A quadcopter's motor drives its propeller directly, through this shaft. Heights are from the motor's foot.

- Two ball bearings of 3 mm bore, at 0 to 3 and 9.5 to 12.5 mm. The shaft must slide through both at assembly, with hardly any play.
- The rotor's bell, bored to 2.97 mm, is pressed on between 12.5 and 19 mm.
- Below the lower bearing, a DIN 6799 clip of size 2.3 (0.6 mm thick) and a 0.3 mm shim hold the shaft against 5 N of lift, with 0.1 mm of end play. A hole of 8 mm, 5 mm deep, is free there.
- A propeller adapter stands on the bell, with a socket 6.3 mm deep and an M2.5 set screw at 22 mm. It must neither turn nor fly off if that screw loosens slightly.
- Torque up to 0.09 N m, speed up to 7,800 rpm.

Bearings, a press fit and a set screw all work on one thin pin, so it has to be hard, round and exact. I take 420 stainless, turned, hardened and then ground centreless to 2.99 mm h5. That slides through a 3 mm bearing and still presses into the bell.

The pin is 27 mm long, from -2.5 to 24.5 mm. Its clip groove is 2.3 mm across and 0.65 mm wide, starting at -1 mm. With clip and shim in place, 0.1 mm remains below the bearing. Only lift passes this section, at 5 / 4.2 = 1.2 MPa.

A flat for the set screw is milled 0.5 mm deep and 3.2 mm long, before hardening. It stops 0.9 mm short of the top. The round end above it is a shoulder, which catches a slightly loose screw before the adapter can lift off. Torque at the flat gives less than 30 MPa. Both ends are chamfered by 0.3 mm to lead the shaft in.

The part in CadQuery (millimetres):

```python
"""Motor shaft."""

import cadquery as cq

BEARING_BORE = 3
LEAD_IN = 0.3
SHAFT_D, SHAFT_Z, SHAFT_TOP = BEARING_BORE - 0.01, -2.5, 24.5  # slides through the bearings
CLIP_Z = -1
GROOVE_D = 2.3
GROOVE_W = 0.65
FLAT_X = 1
FLAT_L = 3.2
SET_SCREW_Z = 22

shaft = (
    cq.Workplane("XY", origin=(0, 0, SHAFT_Z))
    .circle(SHAFT_D / 2)
    .extrude(SHAFT_TOP - SHAFT_Z)
    .edges("%CIRCLE")
    .chamfer(LEAD_IN)
)
groove = (
    cq.Workplane("XY", origin=(0, 0, CLIP_Z))
    .circle(SHAFT_D)
    .circle(GROOVE_D / 2)
    .extrude(GROOVE_W)
)
# the flat's upper shoulder keeps the adapter from lifting off
flat = cq.Workplane("XY", origin=(FLAT_X, 0, SET_SCREW_Z)).box(
    SHAFT_D, SHAFT_D, FLAT_L, centered=(False, True, True)
)

result = shaft.cut(groove).cut(flat)
```
